- Keeps water out of a control panel while its keys are pressed through it.
- Datum: the middle of the display, on a flat plastic panel.
- The panel's opening for the display is 22 mm fore and aft and 46 mm across. The display is 21 x 45 mm, level with the panel, and must stay readable.
- Five key openings, 14 mm across: three lie 30 mm behind the datum, at 0 and 26 mm to each side, and two lie 52 mm behind, at 14 mm to each side.
- The keys end 0.1 mm below the panel's face and need a light finger press.
- The flat field reaches 79 mm behind the datum, 31 mm ahead and 55 mm to each side.
- Under a lid outdoors, with occasional rain. 30,000 a year.

A film that seals and still lets a finger feel the switch must be thin and tough. Self-adhesive PET, 0.18 mm thick, does both, and a steel-rule die cuts it in one stroke.

The sheet is 100 x 100 mm. That leaves at least 15 mm of bonded land between any opening and the sheet's outer edge, a long way for water to creep. Corners of 8 mm radius are harder to lift than square ones.

Over the keys it has no holes. Each key lies 0.1 mm beneath, so the film barely stretches before the switch moves.

Only the display gets a window, 18 x 42 mm. It is smaller than the display by 1.5 mm on every side, so the film sticks to the display's own border and bridges the gap round it. Those 1.5 mm are all the bond between the window's edge and the gap, so this is the weak spot of the seal. Spray it with water, with the display as far off centre and as low as it can come, before the die is ordered. If it leaks, leave the film whole over the display and make it clear there.

CAD program (CadQuery, mm):

```python
"""Keypad film. x points forward and y left; the middle of the display lies at (118, 0), and the panel's face at z = 0."""

import cadquery as cq

DISPLAY = (118, 0)
DISPLAY_SIZE = (22, 46)
FILM, FILM_T = (44, 144, -50, 50, 8), 0.18

x0, x1, y0, y1, r = FILM
window = (
    cq.Workplane("XY", origin=(*DISPLAY, 0))
    .rect(DISPLAY_SIZE[0] - 4, DISPLAY_SIZE[1] - 4)
    .extrude(FILM_T)
    .edges("|Z")
    .fillet(1)
)

result = (
    cq.Workplane("XY", origin=((x0 + x1) / 2, (y0 + y1) / 2, 0))
    .rect(x1 - x0, y1 - y0)
    .extrude(FILM_T)
    .edges("|Z")
    .fillet(r)
    .cut(window)
)
```
